- Electrical lead inside a sealed laser tube. One design serves three places: two heater ends and the cathode. That makes 6,000 a year.
- Datum: the inner end of a 1 mm seal pin with a nickel tip, and its axis. The lead starts there.
- Heater places: the winding's surface lies 4.45 mm to one side of the axis, from 9 mm onward. The winding's end joins the lead.
- Cathode place: the sleeve's inner face also lies 4.45 mm to one side, from 29 mm onward. Its edge is curled round the lead, with a 1 mm opening. The lead also carries a 5 mm getter strip at 20.5 to 25.5 mm.
- Current: up to about 1.5 A, in a cold start.
- Heater and cathode have their own supports, so neither hangs on the lead, even in a 10 g bump.
- 4 mbar of helium and neon, 200 °C bake, heater at up to 140 °C.

All three places ask for the same sideways step, so one bent wire serves them, turned toward the heater or the cathode.

The wire is 1 mm nickel. It matches the seal pin's tip for welding and fits the cathode's curl. Its resistance is about 0.09 µΩm × 45.6 mm / 0.785 mm² = 5 mΩ, so 1.5 A costs only 0.01 W.

- **Start:** 2.5 mm stays straight, which keeps the first bend off the weld.
- **Step:** two opposite 45° bends of 2 mm centreline radius shift the wire by 3.95 mm. Its surface then just touches the heater or the cathode. The step is complete after 8.1 mm, before the heater begins at 9 mm.
- **Tail:** 36 mm runs parallel to the start. It ends 44.1 mm from the weld, which leaves room for the getter and puts 15 mm inside the cathode's curl.

CAD program (FreeCAD, mm):

```python
"""Lead pin."""

import math
import FreeCAD as App
import Part
from FreeCAD import Vector

BULB_R = 18
GLASS = 2
HEATER_R = 6.6
CATHODE_T = 0.5
CATHODE_R = BULB_R - GLASS - CATHODE_T
PIN_D = 1
PIN_BEND = 2
PIN_ANGLE = 45
PIN_START = -43
PIN_KNEE = -40.5
PIN_TAIL = 36
PIN_R = (HEATER_R + CATHODE_R) / 2
PIN_CRANK = PIN_R - HEATER_R - PIN_D / 2
PIN_SLOPE = (PIN_CRANK - 2 * PIN_BEND * (1 - math.cos(math.radians(PIN_ANGLE)))) / math.sin(math.radians(PIN_ANGLE))


def bend_point(angle):
    """Offset from the start of a bend that leaves +Z and turns towards -X."""
    a = math.radians(angle)
    return Vector(-PIN_BEND * (1 - math.cos(a)), 0, PIN_BEND * math.sin(a))


a = math.radians(PIN_ANGLE)
p0 = Vector(0, 0, 0)
p1 = Vector(0, 0, PIN_KNEE - PIN_START)
p2 = p1 + bend_point(PIN_ANGLE)
p3 = p2 + Vector(-math.sin(a), 0, math.cos(a)) * PIN_SLOPE
p4 = p3 + bend_point(PIN_ANGLE)
p5 = p4 + Vector(0, 0, PIN_TAIL)

shank = Part.LineSegment(p0, p1)
knee = Part.Arc(p1, p1 + bend_point(PIN_ANGLE / 2), p2)
slope = Part.LineSegment(p2, p3)
heel = Part.Arc(p3, p4 - bend_point(PIN_ANGLE / 2), p4)
tail = Part.LineSegment(p4, p5)
path = Part.Wire([g.toShape() for g in (shank, knee, slope, heel, tail)])

profile = Part.Wire([Part.makeCircle(PIN_D / 2)])
pin = path.makePipeShell([profile], True, False)

result = pin
Part.show(result)
```
